Drives one rear wheel of a 1.4 t vehicle from its differential, and carries that wheel.

Distances from the vehicle's middle, outward:
- 4 to 68 mm: side gear, bore 28.4 mm, with a 28 × 26 × 1 internal spline up to 62 mm. The shaft may start at 8 mm.
- From there to 116 mm it runs through 38 mm bores, then through a wider tube, and is put in from outside.
- 319 to 335 mm: ball bearing 6206, bore 30 mm, which must be held from the inner side.
- 335 to 339 mm: loose collar, bore 30.2 mm.
- 339 to 407 mm: wheel hub with a 1:10 taper bore, 30 mm at the 335 mm plane, and a keyway for an 8 × 7 × 56 key.
- Then a 5 mm washer and an M16 lock nut.

Loads: 525 N m from the parking brake; 10.3 kN across the shaft at 380 mm. Oil at the inner end, sealed bearing outside. 400 a year.

Two sections decide the steel. Beside the spline the hob needs a run-out, so a neck of 24.5 mm lies just under the spline's 25.1 mm root. There 525 N m gives 16T/πd³ = 182 MPa in shear. At the bearing the wheel acts 53 mm out: 10.3 kN × 53 mm = 546 N m on 30 mm, or 206 MPa in bending. 42CrMo4 takes both, and its spline can be induction hardened.

The shaft is turned from 36 mm bar. That diameter passes the 38 mm bores with 1 mm all round and leaves a 3 mm shoulder against the bearing's inner ring. The journal is ground to 30.01 mm for a light press fit.

Outside the bearing nothing is thicker than its journal: taper, then M16 thread. Bearing, collar and hub therefore all slide on from the wheel's end. The nut draws the hub up the taper, which centres it without play, and the milled keyseat backs the grip. The neck's corners have 1.5 mm radii. The corner between the journal and its shoulder has a 0.8 mm radius, which the bearing's own 1 mm corner clears. The wheel's bending reverses there at each turn, with about 70 MPa from its quarter of the vehicle's weight and nearly the full 206 MPa when a bump triples that, and a crack could start in a sharp corner. The radius holds the peak to about 2.1 times these: 150 MPa at each turn, where quenched and tempered 42CrMo4 endures some 400 MPa, and 440 MPa in the rare bump, where it yields at 750 MPa.

The model, in build123d:

```python
"""Half shaft, along z from its inner end, which lies 8 mm from the vehicle's middle."""

import math
from build123d import *

WEB_X = 335
HUB_X = (352, 407)
SHAFT_D, SHAFT_END_D, AXLE_BEARING, TAPER = 36, 28, (30, 62, 16), 1 / 10  # the hub's taper, to DIN 1448, grips 600 N m with its nut at 170 N m
SPLINE, SPLINE_SHIFT, SPLINE_LONG, SPLINE_PLAY = (1, 26, 20), 0.8, 56, 0.06  # module, teeth and pressure angle: spline 28 x 26 x 1 to JIS D 2001
SPLINE_NECK = (24.5, 14, 1.5)  # where the hob runs out: diameter, length, corner radius
SEAT_FILLET = 0.8  # between the journal and its shoulder; the bearing's own corner is 1
KEY = (8, 7, 56)
KEY_SEAT = 9.5
PITCH = {3: 0.5, 4: 0.7, 5: 0.8, 6: 1, 8: 1.25, 10: 1.5, 12: 1.75, 16: 2, 20: 2.5}


def outline(points, radius=0):
    """A polygon with round corners; a point may carry a radius of its own."""
    turn = sum(a[0] * b[1] - a[1] * b[0] for a, b in zip(points, [*points[1:], points[0]]))
    face = Face(Wire.make_polygon([p[:2] for p in (points if turn > 0 else points[::-1])]))
    for p in points:
        if r := (p[2] if len(p) > 2 else radius):
            face = face.fillet_2d(r, [face.vertices().sort_by_distance((*p[:2], 0))[0]])
    return face


def prism(face, plane, length):
    return Solid.extrude(plane * face, plane.z_dir * length)


def turned(profile):
    """The half section (radius, z) of a round piece."""
    return Plane.XZ * outline(profile)


def on_taper(x):
    """The radius of the half shaft's taper, which starts at its bearing."""
    return AXLE_BEARING[0] / 2 - (x - WEB_X) * TAPER / 2


def threaded_end(z, way=1, d=16, length=26):
    """The half section of a threaded end with its relief, from the shoulder at z."""
    r, relief = d / 2, 1.5 * PITCH[d]
    return [(a, z + way * b) for a, b in ((r - 0.75 * PITCH[d], 0), (r - 0.75 * PITCH[d], relief), (r, relief), (r, length - 1.2), (r - 1.2, length), (0, length))]


def tooth_gaps(module, teeth, pressure, root, tip, thinner):
    """The gaps between involute teeth, the first of which stands at 0; root and tip are radii."""
    pitch_r, alpha = module * teeth / 2, math.radians(pressure)
    base = pitch_r * math.cos(alpha)

    def flank(r):
        a = math.acos(min(base / r, 1))
        return (math.pi * module / 2 - thinner) / (2 * pitch_r) + math.tan(alpha) - alpha - (math.tan(a) - a)
    foot = max(base, root)
    radii = [root] * (root < base) + [foot + (tip + 0.3 - foot) * k / 5 for k in range(6)]
    a, b = [[Vector(r, 0).rotate(Axis.Z, math.degrees(first + s * flank(r))) for r in radii] for first, s in ((0, 1), (2 * math.pi / teeth, -1))]
    gap = Face(Wire([Edge.make_spline(a[-6:]), Edge.make_line(a[-1], b[-1]), Edge.make_spline(b[-6:][::-1]), *Wire.make_polygon([*b[-6::-1], *a[:-5]], close=False).edges()]))
    return [gap.rotate(Axis.Z, 360 * k / teeth) for k in range(teeth)]


def keyseat(seat, z):
    """To DIN 6885, in a shaft along z."""
    with BuildSketch(Plane.YZ.offset(seat)) as slot:
        with Locations((0, z)):
            SlotOverall(KEY[2], KEY[0], rotation=90)
    extrude(slot.sketch, amount=KEY[1], mode=Mode.SUBTRACT)


SHAFT_IN = 8
KEY_X = (WEB_X + HUB_X[1]) / 2
SPLINE_ROOT, SPLINE_SWELL = SPLINE[0] * (SPLINE[1] + 2 * SPLINE_SHIFT - 2.5), 2 * SPLINE[0] * SPLINE_SHIFT * math.tan(math.radians(SPLINE[2]))

seat, face, end = WEB_X - AXLE_BEARING[2] - SHAFT_IN, WEB_X - SHAFT_IN, HUB_X[1] - SHAFT_IN - 1.5
r, body, journal = SHAFT_END_D / 2 - 0.1, SHAFT_D / 2, AXLE_BEARING[0] / 2 + 0.005
neck, far, corner = SPLINE_NECK[0] / 2, SPLINE_LONG + SPLINE_NECK[1], SPLINE_NECK[2]
with BuildPart() as shaft:
    revolve(turned([(0, 0), (r - 1, 0), (r, 1), (r, SPLINE_LONG), (neck, SPLINE_LONG, corner), (neck, far, corner), (body - 3, far), (body, far + 8),
                    (body, seat), (journal, seat, SEAT_FILLET), (journal, face - 0.1), (on_taper(end + SHAFT_IN), end), *threaded_end(end, length=29)]))
    add([prism(gap, Plane.XY, SPLINE_LONG + corner) for gap in tooth_gaps(*SPLINE, SPLINE_ROOT / 2, r, SPLINE_PLAY - SPLINE_SWELL)], mode=Mode.SUBTRACT)
    keyseat(KEY_SEAT, KEY_X - SHAFT_IN)

result = shaft.part
```
